A thin belt on a winding machine is tightened by a flanged roller, 19 mm across its flanges. This piece carries the roller on an M5 stud and is itself held on a fixed iron bush, 15.96 mm in diameter. The bush sticks out of a wall and ends in a 19 mm head, 11.4 mm from the wall's face; the roller passes beside that head. The fitter must be able to swing the piece about the bush, slide it 2 mm either way from its middle place, and lock it there with a hex key. Both belt runs pull with 20 N, so the roller never sees more than 40 N. 300 are made each year.

Sliding 4 mm in all within 11.4 leaves 7.4 for the thickness, so I make the arm 7 mm. The roller's axis stands 23 mm from the bush's, which keeps its flange 4 mm clear of the bush's head.

The worst torque on the clamp is 40 × 23 = 920 N·mm. At the bush's 8 mm radius that needs 115 N of friction. Shared between the screw's tip and the opposite side of the bore, at 0.15 each, it takes about 380 N of clamping, which is easy for an M4 set screw. The screw sits on the side away from the roller, in 4.5 mm of wall.

The outline is two arcs, of 12.5 and 6 mm radius, joined by tangents. It is milled from free-cutting steel, which also taps cleanly for the M4 screw and the M5 stud.

CAD program (OpenSCAD, mm):

```openscad
// Jockey arm.

$fn = 96;

PLAY = 0.04;  // running fits; it comes off the shaft
STUD_M = 5;
BUSH_M = 4;
BUSH_D = 16;
JOCKEY_REACH = 23;
JOCKEY_HUB_R = 12.5;
JOCKEY_TIP_R = 6;
JOCKEY_T = 7;

JOCKEY_SCREW = [-((BUSH_D - PLAY) / 2 + 6), 0, -JOCKEY_T / 2];

eps = 0.01;

module jockey_outline() {
    hull() {
        circle(r = JOCKEY_HUB_R);
        translate([JOCKEY_REACH, 0])
            circle(r = JOCKEY_TIP_R);
    }
}

module arm() {
    translate([0, 0, -JOCKEY_T])
        difference() {
            linear_extrude(height = JOCKEY_T)
                jockey_outline();
            translate([0, 0, -eps])
                cylinder(h = JOCKEY_T + 2 * eps, d = BUSH_D);
            translate([JOCKEY_REACH, 0, -eps])
                cylinder(h = JOCKEY_T + 2 * eps, d = STUD_M);
        }
}

module screw_hole() {
    translate(JOCKEY_SCREW)
        rotate([0, 90, 0])
            translate([0, 0, -1])
                cylinder(h = JOCKEY_HUB_R, d = BUSH_M);
}

difference() {
    arm();
    screw_hole();
}
```
